Please design the removable panel that closes the back of a robot pedestal. It keeps release-agent spray and dust off the wiring, and one person takes it off for service.

All positions are from the panel's centre. Behind it lies a flat steel frame with a 480 × 220 mm opening and M6 threads at x = ±266, y = ±136 mm. The pedestal's rear is 600 mm wide and 320 mm high, and the panel must not stand beyond it. A rubber cable grommet snaps into a 46 mm hole at x = −61, y = 52 mm.

Someone may lean on the middle with 250 N. Yearly need: 400.

This is a flat cover, so it is plain DC01 sheet, laser-cut and painted.

At 596 × 312 mm it stays 2 mm inside the pedestal at each side and 4 mm at top and bottom. It overlaps the opening by 58 mm at the sides and 46 mm above and below. The corners are rounded to 3 mm.

The sheet is 2 mm thick. Leaned on over the 480 × 220 mm opening, it gives by about 0.18 × 250 × 220² / (210,000 × 2³) = 1.3 mm, so it needs no folded rim. The 7 mm screw holes leave M6 screws 1 mm of play against the welded frame's tolerances. The grommet's hole is cut at its nominal 46 mm.

CAD program (CadQuery, mm):

```python
"""Pedestal panel."""

import cadquery as cq


def corners(u, v, about=(0, 0)):
    return [(about[0] + a * u, about[1] + b * v) for a, b in ((1, 1), (-1, 1), (-1, -1), (1, -1))]


PANEL_SIZE, SHEET = (596, 312), 2
PANEL_SCREWS = corners(266, 136)
GROMMET_SPOT, GROMMET_HOLE = (-61, 52), 46

panel = (
    cq.Workplane("XY")
    .rect(*PANEL_SIZE)
    .extrude(SHEET)
    .edges("|Z")
    .fillet(3)
)
panel = (
    panel.faces(">Z")
    .workplane(origin=(0, 0, SHEET))
    .pushPoints(PANEL_SCREWS)
    .hole(2 * 3.5)
)
panel = (
    panel.faces(">Z")
    .workplane(origin=(0, 0, SHEET))
    .pushPoints([GROMMET_SPOT])
    .hole(GROMMET_HOLE)
)

result = panel
```
